On top of a picking robot's head an 80 mm cable opening must be closed against water jets, and the closure carries the two sockets of the motor below. Taking the opening's centre as datum, six M4 threads surround it on a 98 mm circle, and a 1.5 mm rubber gasket goes between. The power socket has an M20 thread, a 26 mm flange and a nut 24 mm across flats; the encoder socket has M16, a 20 mm flange and a 19 mm nut. An M4 ring terminal must earth the part. A 150 mm hole in the plate above leaves the room round it, fitters push plugs in from above, and 300 are needed a year.

This is a flat lid with holes, so it is laser cut from 5052 sheet and anodised, with no tooling. A sheet 3.04 mm thick takes the push of the plugs and the pull of the screws.

The disc is 112 mm across, which puts the six 4.5 mm screw holes 7 mm from the edge, in the middle of the gasket's land. The screws stand about 51 mm apart along the circle.

The sockets sit 18 mm to each side of the centre, in 20.3 and 16.3 mm holes. There their nuts stay inside the 80 mm opening, with 11 mm between their corners for a spanner.

A 4.5 mm hole 28 mm from the centre takes the earth screw. The anodising is masked at the terminal's seat, as it would insulate. This hole lies inside the gasket's ring, where a bare screw head would let jets seep in above the motor's plugs. The head is therefore bedded in liquid sealant when the screw is fitted, and afresh whenever it has been out; the terminal sits on the underside and keeps its bare contact.

CAD program (OpenSCAD, mm):

```openscad
// Centre plate.

$fn = 192;

CLEAR_4 = 4.5;
PANEL_T = 3.04;
DISC_EARTH = [0, 28];  // the screw's head is bedded in liquid sealant, the terminal's seat below stays bare
POWER_THREAD = 20;
SIGNAL_THREAD = 16;
DISC_D = 112;
DISC_PCD = 98;
DISC_SOCKETS = [[-18, 0], [18, 0]];

function polar(radius, degrees) = radius * [cos(degrees), sin(degrees)];

function bolt_circle(d, count, start = 0) =
    [for (k = [0 : count - 1]) polar(d / 2, start + 360 * k / count)];

DISC_SCREWS = bolt_circle(DISC_PCD, 6);

module holes(points, d) {
    for (p = points)
        translate(p)
            circle(d = d);
}

linear_extrude(PANEL_T)
    difference() {
        circle(d = DISC_D);
        holes([each DISC_SCREWS, DISC_EARTH], CLEAR_4);
        holes([DISC_SOCKETS[0]], POWER_THREAD + 0.3);
        holes([DISC_SOCKETS[1]], SIGNAL_THREAD + 0.3);
    }
```
